- 200,000 a year, two in each toy robot. Each turns one of two parallel crankshafts, which must stay exactly in step.
- Shaft: steel, 2.6 mm square, with the two corners of one side bevelled by 0.7 mm. Its corners are knurled. That side faces up at the timing position.
- Drive: one pinion between the shafts turns both wheels, 3:1 slower. It has 10 teeth, module 0.5, shift +0.25. Its axis is 10 mm from each shaft, 27° above level.
- Along the shaft, from the case's inner wall: the pinion spans 0.2 to 5.8 mm, and another gear starts at 5.8 mm.
- The shafts are 17.8 mm apart.
- For assembly, the case has a 1.5 mm hole 4.6 mm straight below each shaft, through which the timing must be held.
- Load: 80 N mm at 80 rpm, either way, greased; up to 280 N mm on one wheel when a leg is forced.

A 3:1 step from 10 teeth gives 30 teeth, and a shift of -0.25 suits the pinion on 10 mm centres. The tips measure 15.7 mm across, so neighbouring wheels clear each other by 2.1 mm.

I choose moulded acetal for its low friction and tough teeth. The face is 5 mm wide, because a forced leg puts 280 / 7.5 = 37 N on the teeth. A recess 3.1 mm deep leaves a 1.9 mm web between hub and rim, so that no section is thick enough to sink.

The bore copies the bevelled square, 0.08 mm tighter than the shaft, so the wheel goes on at only one angle. A tooth points parallel to the bevelled side. The pinion's place lets the same piece mesh on either side of it in the same phase: from 27° above level it sees the shafts 180 - 2 × 27 = 126° apart, and 126 × (30 + 10) / 360 = 14 is a whole number. A 1.5 mm hole through the web, 4.6 mm from the axis, lines up with the case for a timing pin. Teeth, bore and hole are all formed in the core, so their angles agree.

The part in CadQuery (millimetres):

```python
"""Crank wheel. Two pins through the timing holes of wheels and case hold both crankshafts in phase while the other gears go in and the case is closed.
z runs along the shaft from the wheel's recessed end, which lies 0.3 mm from the case's inner wall; +y is up at the timing position."""

import math
import cadquery as cq

DRAFT = 1
GAP = 0.1  # a side, between pieces that stand still
GRIP = 0.08  # on the width, where the bore is pressed on the shaft; the shaft's knurl bites besides
LEAD = 0.3  # lead-in chamfers
MODULE = 0.5
WHEEL_TEETH = 30
SHIFT = 0.25
ADDENDUM = 0.95
BACKLASH = 0.05
WHEEL_T = 1.9
CRANK_WHEEL_T = 5
WHEEL_HUB_D, WHEEL_RIM_D, TIMING_R, TIMING_D = 6.4, 11, 4.6, 1.5  # the crank wheels' recess, and the hole for the timing pin
SHAFT_AF = 2.6
SHAFT_BEVEL = 0.7


def cos(degrees):
    return math.cos(math.radians(degrees))


def tan(degrees):
    return math.tan(math.radians(degrees))


def ring(points):
    """A solid turned about z from its (radius, z) profile."""
    return cq.Workplane("XZ").polyline(points).close().revolve(360, (0, 0), (0, 1))


def teeth(count, shift):
    """An involute gear of 20 degrees, with a tooth on +x."""
    pitch = MODULE * count / 2
    base, tip, root = pitch * cos(20), pitch + MODULE * (ADDENDUM + shift), pitch - MODULE * (1.25 - shift)
    thick = MODULE * (math.pi / 2 + 2 * shift * tan(20)) - BACKLASH

    def point(radius, tooth, side):
        roll = math.acos(base / max(radius, base))
        turn = 2 * math.pi * tooth / count + side * (thick / (2 * pitch) + tan(20) - math.radians(20) - math.tan(roll) + roll)
        return radius * math.cos(turn), radius * math.sin(turn)

    middle = (base + tip) / 2
    gear = cq.Workplane("XY").moveTo(*point(root, -1, 1))
    for k in range(count):
        gear = (
            gear.lineTo(*point(root, k, -1))
            .lineTo(*point(base, k, -1))
            .threePointArc(point(middle, k, -1), point(tip, k, -1))
            .lineTo(*point(tip, k, 1))
            .threePointArc(point(middle, k, 1), point(base, k, 1))
            .lineTo(*point(root, k, 1))
        )
    return gear.close()


def shaft_section(grow=0):
    """Its corners, in turn; the bevelled side faces +y."""
    a = SHAFT_AF / 2 + grow
    half = [(a, -a), (a, a - SHAFT_BEVEL), (a - SHAFT_BEVEL, a)]
    return [*half, *[(-x, y) for x, y in half[::-1]]]


# the recess between hub and rim
depth = CRANK_WHEEL_T - WHEEL_T
hub_r, rim_r = (WHEEL_HUB_D - GAP) / 2, (WHEEL_RIM_D + GAP) / 2
slope = depth * tan(DRAFT)
recess = ring([(hub_r, 0), (rim_r, 0), (rim_r - slope, depth), (hub_r + slope, depth)])

# the bore, and the chamfer at its mouth
bore = cq.Workplane("XY").polyline(shaft_section(-GRIP / 2)).close().extrude(CRANK_WHEEL_T)
mouth_r = SHAFT_AF / 2 + GAP + LEAD
lead_in = ring([(0, 0), (mouth_r, 0), (mouth_r - LEAD - GAP, LEAD + GAP), (0, LEAD + GAP)])

timing_hole = cq.Workplane("XY").center(0, -TIMING_R).circle(TIMING_D / 2).extrude(CRANK_WHEEL_T)

result = (
    teeth(WHEEL_TEETH, -SHIFT)
    .extrude(CRANK_WHEEL_T)
    .cut(recess)
    .cut(bore)
    .cut(lead_in)
    .cut(timing_hole)
)
```
